- Closes the far end of a linear slide module, supports its screw and takes the end stop.
- Datum: x outward from the base's end face, y from the centre plane, z from the underside.
- Base: channel 30 mm wide, floor at z 15; M4 threads in the end at y ±15, z 9, and in the floor at x −12, y ±10. Each screw is tightened to 3 kN.
- Screw axis at z 42; a 16 mm bearing, 5 mm wide from x 1, must slide with heat. The screw ends at x 8.
- A rubber stop ring, 23 mm outside, is bonded round the screw. Worst push: 1,700 N outward.
- Cover: 57 mm wide, 18 mm deep, 1.5 mm wall, top at z 62, ends at x 6.25; M2.5 screw at x 2.5.
- Inboard, the carriage passes at z 26 and the rail ends at x −17.75.
- The bench must not be touched.
- 1,500 a year.

The push acts 33 mm above the end screws. Two of them alone would each see about 4.3 kN, so the plate needs a second grip. It gets a sole in the channel, 17 mm long, 10 mm thick and 29.94 mm wide, with two sunk M4 screws. The sole also centres the plate.

Plate and sole are milled in one piece from 6061-T6. Above the sole the 57 × 8 mm section carries 1,700 × 17 = 29 N m, or 48 MPa.

The 16 mm H7 bore runs through, so the bearing can slide. A recess 23.4 mm wide and 1 mm deep locates the ring. Around the top the plate is cut back to 53.4 mm wide, which fits inside the cover with 0.3 mm a side, and a 1.5 mm rim remains behind the cover's end. The lower edge is 0.3 mm above the bench.

CAD program (FreeCAD, mm):

```python
"""End plate. x = 0 is the face that meets the base."""

import FreeCAD as App
import Part
from FreeCAD import Vector

AXIS_Z = 42
EDGE = 0.5  # broken edges and lead-ins
CORNER_R = 1
SLIP = 0.06  # play of spigots, keys and grooves
TAP_DRILL = {2.5: 2.05, 3: 2.5, 4: 3.3}
CLEAR = {2.5: 2.9, 3: 3.4, 4: 4.5}
CBORE = {2.5: 5, 3: 6, 4: 8}
BASE_L = 326
CHANNEL_W = 30
FLOOR_Z = 15
PORT_PITCH, PORT_Z = 30, 9
DIE_R = 0.5  # corners of the extrusions
COVER_W, COVER_H, COVER_TOP = 57, 18, 62
COVER_T = 1.5
COVER_UNDER = COVER_TOP - COVER_T
COVER_SCREW_X = (40, 328.5)
COVER_THREAD, COVER_DRILL = 4.4, 5.2
RUN_GAP = 1  # between the carriage and the sole under it
PLATE_W = 57
PLATE_T = 8
RIM_T = 1.5  # rim of the end plate behind the cover
PLATE_LIFT = 0.3  # the module rests on its base, never on a plate
SKIRT_PLAY = 0.3
REBATE_W = COVER_W - 2 * (COVER_T + SKIRT_PLAY)
RUN_OUT_R, RUN_OUT_Z = 2, COVER_TOP - COVER_H + DIE_R  # the rebate runs out round under each skirt
PLATE_CBORE = 4.4
KEY_W = CHANNEL_W - SLIP  # each plate is centred by the channel's walls and stands on its floor
PAD_Z = 26
JOURNAL_D = 8
FLOATING = (JOURNAL_D, 16, 5, 10.6, 13.3)  # 688
SOLE_TOP = PAD_Z - RUN_GAP  # the carriage passes over them
SOLE_PITCH, SOLE_END, SOLE_CBORE = 20, 5, 5.5  # screws across the channel, and from a sole's end
END_ROW = 314
SOLE_T = SOLE_TOP - FLOOR_Z
END_SOLE_L = BASE_L - END_ROW + SOLE_END
BUFFER_D = 23
BUFFER_SUNK = 1
BUFFER_SEAT = BUFFER_D + 0.4
PORTS = [(s * PORT_PITCH / 2, PORT_Z) for s in (-1, 1)]
END_SCREWS = [(END_ROW, s * SOLE_PITCH / 2) for s in (-1, 1)]
X = Vector(1, 0, 0)
DOWN = Vector(0, 0, -1)


def edges_along_x(shape):
    """The edges of a prism that run along the travel."""
    return [e for e in shape.Edges if abs(e.tangentAt(e.FirstParameter).x) > 0.99]


def bore(d, depth, at, way, lead_in=0.0):
    """A cutter for a hole that starts at a point and goes one way, with a 45 degree lead-in."""
    tool = Part.makeCylinder(d / 2, depth, at, way)
    if lead_in:
        tool = tool.fuse(Part.makeCone(d / 2 + lead_in, d / 2, lead_in, at, way))
    return tool


def counterbored(m, cbore, depth, at, way):
    """A cutter for a screw's clearance hole and the counterbore for its head."""
    return bore(CLEAR[m], depth, at, way).fuse(bore(CBORE[m], cbore, at, way))


def tapped(m, thread, drill, at, way):
    """A cutter for a blind tapped hole."""
    return bore(m, thread, at, way).fuse(bore(TAP_DRILL[m], drill, at, way))


def plate_blank(height):
    """An end plate from x = 0 to its thickness, with its edges broken."""
    plate = Part.makeBox(PLATE_T, PLATE_W, height - PLATE_LIFT, Vector(0, -PLATE_W / 2, PLATE_LIFT))
    plate = plate.makeFillet(CORNER_R, edges_along_x(plate))
    ends = [e for e in plate.Edges if abs(e.CenterOfMass.x - PLATE_T / 2) > PLATE_T / 4]
    return plate.makeChamfer(EDGE, ends)


def plate_key(height, length):
    """The key that lies in the base's channel, from x = 0 back to its length."""
    key = Part.makeBox(length, KEY_W, height, Vector(-length, -KEY_W / 2, FLOOR_Z))
    key = key.makeFillet(CORNER_R, edges_along_x(key))
    return key.makeChamfer(EDGE, [e for e in key.Edges if e.CenterOfMass.x < -length + 0.01])


def cover_rebate():
    """A cutter for the rebate that takes the cover."""
    y, low = REBATE_W / 2, RUN_OUT_Z - RUN_OUT_R
    top = low + 2 * COVER_H
    outline = [
        (-PLATE_W, low), (-y, low), (-y, COVER_UNDER), (y, COVER_UNDER),
        (y, low), (PLATE_W, low), (PLATE_W, top), (-PLATE_W, top), (-PLATE_W, low),
    ]
    profile = Part.Face(Part.makePolygon([Vector(0, py, pz) for py, pz in outline]))
    rebate = profile.extrude(X * (PLATE_T - RIM_T))
    for radius, z in ((RUN_OUT_R, low), (CORNER_R, COVER_UNDER)):
        corners = [
            e for e in edges_along_x(rebate)
            if abs(abs(e.CenterOfMass.y) - y) < 0.01 and abs(e.CenterOfMass.z - z) < 0.01
        ]
        rebate = rebate.makeFillet(radius, corners)
    return rebate


plate = plate_blank(COVER_TOP).cut(cover_rebate())
plate = plate.fuse(plate_key(SOLE_T, END_SOLE_L)).removeSplitter()  # its key is its sole

# the buffer's recess
plate = plate.cut(bore(BUFFER_SEAT, BUFFER_SUNK, Vector(0, 0, AXIS_Z), X))
# H7 seat in which the 688 bearing floats
plate = plate.cut(bore(FLOATING[1], PLATE_T, Vector(BUFFER_SUNK, 0, AXIS_Z), X, EDGE))

for y, z in PORTS:
    plate = plate.cut(counterbored(4, PLATE_CBORE, PLATE_T, Vector(PLATE_T, y, z), -X))
for x, y in END_SCREWS:
    plate = plate.cut(counterbored(4, SOLE_CBORE, SOLE_T, Vector(x - BASE_L, y, SOLE_TOP), DOWN))
cover_screw = Vector(COVER_SCREW_X[1] - BASE_L, 0, COVER_UNDER)
plate = plate.cut(tapped(2.5, COVER_THREAD, COVER_DRILL, cover_screw, DOWN))

result = plate.removeSplitter()
Part.show(result)
```
